A cabinet case, 1,000 wide and 400 deep, should seem to float above its steel stand. Design the strip that separates them along the front; the same strip goes along the rear. We need 600 a year.

Take the middle of the width and the cabinet's front as datum. The stand's rail lies flush with the front and is 22 mm wide, with 2 mm corner radii. Lugs level with its top reach back to 48. M6 x 16 screws come up through them at x = 0 and ±420, 36 behind the front, and use 4.6 mm of their length before they reach the strip. They must find a thread there. The case bottom has pockets above these points, 22 across and 2 deep. It also has 2.5 mm pilot holes, 14.5 deep, for 3.5 x 25 wood screws at x = ±280, 36 behind the front. Other strips begin 66.5 behind the front.

The gap should look 10 to 15 mm high and dark. Each strip passes on about 500 N.

The load is small: 500 N on the 14 mm of flat rail under the strip, over its whole length, is only 0.04 MPa. So a sawn strip of 12 mm MDF, painted grey, is enough. It is 988 mm long and set in 6 mm from the front and the ends, which puts it in shadow. At 60 mm wide it covers the lugs and stops 0.5 mm short of the next strips.

For the thread I use M6 tee nuts pressed in from above, with their flanges in the pockets. A wood thread would wear each time the stand comes off. Their 7.5 mm barrels go into 7.4 mm holes at x = 0 and ±420. The screws reach 11.4 mm into the strip, so they stay below its top.

Glue and two 3.5 mm screws hold the strip to the case. Their 4 mm holes are 560 apart and countersunk from below, so the heads lie flush.

The model, in CadQuery:

```python
"""Long spacer. Strip under the case, underside up.

The origin is the middle of the underside, 36 behind the cabinet's front.
"""

import cadquery as cq

WIDTH = 1000
BOLT_X = (-420, 0, 420)
TEE_HOLE = 7.4
SPACER_T, SPACER_INSET = 12, 6
SPACER_W = 60
SPACER_LONG_PITCH = 560
SPACER_LONG = WIDTH - 2 * SPACER_INSET
SPACER_SCREW = (3.5, 25)
SPACER_HOLE = 4
length = SPACER_LONG
pitch = SPACER_LONG_PITCH
bolts = BOLT_X

spacer = (
    cq.Workplane("XY")
    .rect(length, SPACER_W)
    .extrude(-SPACER_T)
    .pushPoints([(-pitch / 2, 0), (pitch / 2, 0)])
    .cskHole(SPACER_HOLE, 2 * SPACER_SCREW[0], 90)
    .pushPoints([(x, 0) for x in bolts])
    .hole(TEE_HOLE)
)

result = spacer
```
